- Keeps the coils of a 48 V motor off the end faces of its steel stator, and holds the turns in place while they are wound.
- Stator: bore 46 mm, outside 72 mm, twelve teeth 5.6 mm wide, the first at 15 degrees; slots end at about radius 33 mm.
- Locating holes: 1.9 mm, radius 33.5 mm, at 15 and 165 degrees.
- Each tooth gets 24 turns of 0.85 mm wire.
- At the rear end a connection board, 67 mm across, rests on this part, clear of the coils.
- At the front end the part passes a 70 mm bore with a 3 mm notch at 270 degrees, open to radius 35.9 mm, which must set the stator's angle. Height there: 7.5 mm.
- A 45 mm rotor turns inside. Winding at 105 C.
- One at each end of the stator: 1,200 a year.

Twelve small winding forms on one thin plate call for moulding. Glass-filled PA6 of a V0 grade stays stiff under wire tension.

The plate is 1.4 mm thick and follows the teeth and slots. On each tooth a rounded cap brings it to 2 mm, so that the wire bends over no sharp edge. Two cheeks, 1.2 mm thick, stand 7.4 mm apart: eight turns side by side take about 7.3 mm over the enamel, and three layers make 24. The cheeks rise to 6.8 mm, 4.8 above the cap, against some 2.8 mm of wire, so the board rests on them and not on the coils.

Two 1.6 mm pegs enter the stator's holes. Because 15 and 165 degrees mirror each other, one moulding fits both ends. A lug at 270 degrees reaches radius 35.6 mm and drops into the notch. The bore is 46.6 mm, just behind the tooth tips.

The part in CadQuery (millimetres):

```python
"""End insulator. A plate like the lamination, with a rounded cap and two cheeks on each tooth."""

import math
import cadquery as cq

TEETH, TOOTH_W, YOKE_AT, SHOE_AT, SLOT_OPENING, SLOT_R = 12, 5.6, 32, 24.4, 2.4, 0.6
TOOTH_PITCH = 360 / TEETH
FIRST_TOOTH = TOOTH_PITCH / 2
PEG_R = 33.5
PEG_ANGLES = (15, 165)
PEG_D = 1.6
PEG_L = 2
LUG_R = 34.4
LUG_ANGLE = 270
LUG_D = 2.4
INSULATOR_D, INSULATOR_BORE, INSULATOR_T, CAP_T, INSULATOR_H = 68.8, 46.6, 1.4, 2, 6.8
CHEEK_T, INNER_CHEEK, OUTER_CHEEK = 1.2, (24.1, 8.6), (32.7, 10)  # middle radius and width of the cheeks that hold a coil


def polar(radius, angle):
    return radius * math.cos(math.radians(angle)), radius * math.sin(math.radians(angle))


PEG_POINTS = [polar(PEG_R, angle) for angle in PEG_ANGLES]
LUG_POINT = polar(LUG_R, LUG_ANGLE)


def slot_corners():
    """One side of a slot that lies along X: the corners at the shoe, at the tooth's root and in the middle of the yoke."""
    half = math.radians(TOOTH_PITCH / 2)
    side = lambda out: (out * math.cos(half) + TOOTH_W / 2 * math.sin(half), out * math.sin(half) - TOOTH_W / 2 * math.cos(half))
    return [side((SHOE_AT - TOOTH_W / 2 * math.sin(half)) / math.cos(half)), side(YOKE_AT), (YOKE_AT / math.cos(half), 0)]


def slot_outline():
    shoe, root, middle = slot_corners()
    points = [(shoe[0], -shoe[1]), (root[0], -root[1]), middle, root, shoe]
    return cq.Sketch().polygon(points + points[:1]).vertices().fillet(SLOT_R)


def toothed_ring(outer_d, bore, thickness):
    opening = cq.Workplane("XY", origin=(SHOE_AT - 1, 0, 0)).rect(3, SLOT_OPENING).extrude(thickness)
    slot = cq.Workplane("XY").placeSketch(slot_outline()).extrude(thickness).union(opening)
    return (
        cq.Workplane("XY")
        .circle(outer_d / 2)
        .circle(bore / 2)
        .extrude(thickness)
        .polarArray(0, 0, 360, TEETH)
        .eachpoint(slot.val(), combine="cut")
    )


tooth = (
    cq.Workplane("YZ", origin=(INNER_CHEEK[0] + CHEEK_T / 2 - 0.1, 0, INSULATOR_T))
    .rect(TOOTH_W, 2 * (CAP_T - INSULATOR_T))
    .extrude(OUTER_CHEEK[0] - INNER_CHEEK[0] - CHEEK_T + 0.2)
    .edges("|X and >Z")
    .fillet(SLOT_R - 0.1)
)
# keep the half of the cap that stands on the plate
tooth = tooth.intersect(
    cq.Workplane("XY", origin=(0, 0, INSULATOR_T)).rect(3 * INSULATOR_D, INSULATOR_D).extrude(INSULATOR_H)
)
for out, wide in (INNER_CHEEK, OUTER_CHEEK):
    cheek = (
        cq.Workplane("XY", origin=(out, 0, INSULATOR_T))
        .rect(CHEEK_T, wide)
        .extrude(INSULATOR_H - INSULATOR_T, taper=1)
    )
    tooth = tooth.union(cheek)

pegs = cq.Workplane("XY").pushPoints(PEG_POINTS).circle(PEG_D / 2).extrude(-PEG_L)
lug = (
    cq.Workplane("XY")
    .pushPoints([LUG_POINT])
    .circle(LUG_D / 2)
    .extrude(INSULATOR_T)
    .cut(cq.Workplane("XY").circle(INSULATOR_D / 2 - 1).extrude(INSULATOR_T))
)

insulator = (
    toothed_ring(INSULATOR_D, INSULATOR_BORE, INSULATOR_T)
    .polarArray(0, FIRST_TOOTH, 360, TEETH)
    .eachpoint(tooth.val(), combine=True)
    .union(pegs)
    .union(lug)
)

result = insulator
```
